Job: the outer face of a luggage robot's rear end panel, which also lets the operating switches through. 50 a year. Datum: the panel's middle line; z from the floor.

- Two side bands, 334 mm apart, with rebates 1.21 mm deep and ledges 12 mm wide behind; the skin is to lie flush in them.
- The bands run straight from z 235 to 1,575, then turn inward through 90° at both ends with an outer radius of 90. The skin follows them.
- Switch bodies 28 mm across pass through on the middle line at z 1,075, 1,135 and 1,195.
- The switches' plate, 100 x 210, covers them from outside, on M4 screws at ±36, z 1,045 and 1,225.
- Stiffening bars lie behind at z 450, 750, 1,045, 1,225 and 1,450. They are bonded to the skin and end 0.5 mm short of the ledges; the skin itself is bonded to the bands.
- A hand may push with 200 N anywhere. Rain blows on it.

The rebate sets the thickness: 1.21 mm sheet lies flush with the bands. I take 5052-H32, which rolls well and stands the wet, and powder coat it.

The blank is laser cut with all its holes, 333 mm wide, so it has 0.5 mm of play at each band. Its flat length is 1,340 plus two quarter turns, about 1,620 mm. Both ends are then rolled to 88.8 mm inside, which puts the outer face on the bands' 90.

The three switch holes are 30 mm, 1 mm clear of the bodies all round, and the plate hides them. It doesn't seal them by itself: if it lay bare on the skin, rain would creep behind it and run through the holes onto the switches' contacts. So a closed bead of silicone goes round each hole, 5 mm outside its edge, before the plate is screwed on. I take a neutral-cure grade, as the acid from the common kind attacks contacts. Whoever takes the plate off cuts the beads with a thin blade, and lays fresh ones. Four 4.5 mm holes pass its M4 screws into the bars behind, so a hand on the switches pushes on bars and not on thin sheet. The bars hand that push to the ledges through their bond with the skin, so they are glued over their full length.

With bars and ledges behind it, the skin needs no folds of its own.

The model, in build123d:

```python
"""Rear skin."""

from build123d import *

SKIN_T = 1.21
BAND_X = 167
ARC_R = 90
DECK_Z, ARC_TOP = 145, 1575
ARC_LOW = DECK_Z + ARC_R
SKIN_W = 2 * BAND_X - 1
STOP_Z = 1195
KEY_Z = 1135
RELEASE_Z = 1075
SWITCH_WAY = 30  # a bead of silicone under the switches' plate seals each hole
SWITCHES_Z = (STOP_Z, KEY_Z, RELEASE_Z)
SWITCH_PLATE_Z = KEY_Z
SWITCH_PITCH = (72, 180)
CLEAR = {2: 2.4, 3: 3.4, 4: 4.5, 5: 5.5, 6: 6.6, 8: 9, 2.2: 2.6, 4.2: 4.6, 4.8: 5.3}
LOW = (Align.CENTER, Align.CENTER, Align.MIN)
PLUS_Y = (0, 1, 0)


def facing(at, out):
    """A place on a face, with z pointing out of it."""
    return Plane(at, z_dir=out).location


def bores(points, along, d, depth):
    """Round holes of that depth, from each point along a direction."""
    return [facing(p, along) * Solid.make_cylinder(d / 2, depth) for p in points]


def grid(pitch):
    """Four points about the origin, that far apart in x and y."""
    return [(a * pitch[0] / 2, b * pitch[1] / 2) for a in (-1, 1) for b in (-1, 1)]


SWITCH_SCREWS = [(x, SWITCH_PLATE_Z + z) for x, z in grid(SWITCH_PITCH)]
REAR_SKIN_HOLES = [(0, z, SWITCH_WAY) for z in SWITCHES_Z] + [(x, z, CLEAR[4]) for x, z in SWITCH_SCREWS]
radius = ARC_R - SKIN_T
holes = REAR_SKIN_HOLES

with BuildPart() as part:
    for z, turn in ((ARC_LOW, -90), (ARC_TOP, 90)):
        with BuildSketch(Plane.XY.offset(z)):
            with Locations((0, radius + SKIN_T / 2)):
                Rectangle(SKIN_W, SKIN_T)
        revolve(axis=Axis((0, 0, z), (turn, 0, 0)), revolution_arc=90)
    with Locations((0, radius + SKIN_T / 2, ARC_LOW)):
        Box(SKIN_W, SKIN_T, ARC_TOP - ARC_LOW, align=LOW)
    add([hole for x, z, d in holes for hole in bores([(x, radius, z)], PLUS_Y, d, SKIN_T)], mode=Mode.SUBTRACT)

result = part.part
```
